A 0.2 kg stabilised camera hangs from a multicopter by six rubber dampers, and this flat part joins the dampers to the aircraft; 1,200 are needed a year. From its centre, x across and y to the rear, the dampers sit at x = ±22.7 mm and y = 0 and ±18.1. Each has a 5.5 mm neck, 1.5 mm long, between a ball and an 8.7 mm flange. Four threaded posts sit at (±11, ±16.8), with knurled shanks of 4.1 mm diameter and 1.5 mm length, pressed in from below. The aircraft's lead passes down to a socket 12.75 mm wide, centred on x = 0, and needs a way open to the rear from y = 12. A hand on the camera makes single dampers pull or push with up to 29 N. It works outdoors, and every gram counts.

The damper necks and post shanks both ask for 1.5 mm, so this is a flat blank, laser-cut from 5052-H32 sheet. Only the four post seats are drilled and reamed, to 4.0 mm, because the press fit relies on 0.1 mm.

The outline follows the load. A waist 35 mm wide carries the posts, and three lobes a side reach out to the dampers. Each lobe is 8.7 mm wide, so it backs the whole damper flange. At its root, 5.2 mm from the damper, 29 N gives 151 N mm on a section modulus of 3.26 mm³, or 46 MPa. Fillets of 3 mm ease the inner corners.

A notch 14.6 mm wide, open to the rear from y = 11.5, lets the lead through; its corners are rounded by 1 mm. Ten slots of 7.6 x 2.5 mm take off 0.7 g and leave 2.6 mm between neighbours.

The model, in CadQuery:

```python
"""Upper plate."""

import cadquery as cq

PLATE_T = 1.5
DAMPER_X, DAMPER_PITCH = 22.7, 18.1
LOBE_D, PLATE_WAIST = 8.7, 35
NECK_D = 5.5
POST_X = 11
POST_Y = 16.8
POST_HOLE = 4
VENT_W, VENT_L, VENT_PITCH, VENT_Y, VENT_COUNT = 2.5, 7.6, 5.1, 6, 5
CABLE_NOTCH_W, CABLE_NOTCH_Y = 14.6, 11.5
PLATE_L = 2 * DAMPER_PITCH + LOBE_D
DAMPERS = [(side * DAMPER_X, row * DAMPER_PITCH) for side in (-1, 1) for row in (-1, 0, 1)]


def corners(x, y):
    return [(i * x, j * y) for i in (-1, 1) for j in (-1, 1)]


def plate_outline():
    return (
        cq.Workplane("XY")
        .rect(PLATE_WAIST, PLATE_L)
        .extrude(PLATE_T)
        .pushPoints([(0, row * DAMPER_PITCH) for row in (-1, 0, 1)])
        .slot2D(2 * DAMPER_X + LOBE_D, LOBE_D)
        .extrude(PLATE_T)
        .edges("|Z")
        .filter(lambda e: abs(abs(e.Center().x) - PLATE_WAIST / 2) < 0.01 and abs(e.Center().y) < DAMPER_PITCH)
        .fillet(3)
        .pushPoints(DAMPERS)
        .circle(NECK_D / 2)
        .cutThruAll()
    )


def make_upper_plate():
    notch = (
        cq.Workplane("XY")
        .box(CABLE_NOTCH_W, PLATE_L, PLATE_T, centered=(True, False, False))
        .translate((0, CABLE_NOTCH_Y, 0))
    )
    return (
        plate_outline()
        .cut(notch)
        .edges("|Z")
        .filter(lambda e: abs(abs(e.Center().x) - CABLE_NOTCH_W / 2) < 0.01)
        .fillet(1)
        .rarray(VENT_PITCH, 2 * VENT_Y, VENT_COUNT, 2)
        .slot2D(VENT_L, VENT_W, 90)
        .cutThruAll()
        .pushPoints(corners(POST_X, POST_Y))
        .circle(POST_HOLE / 2)
        .cutThruAll()
    )


result = make_upper_plate()
```
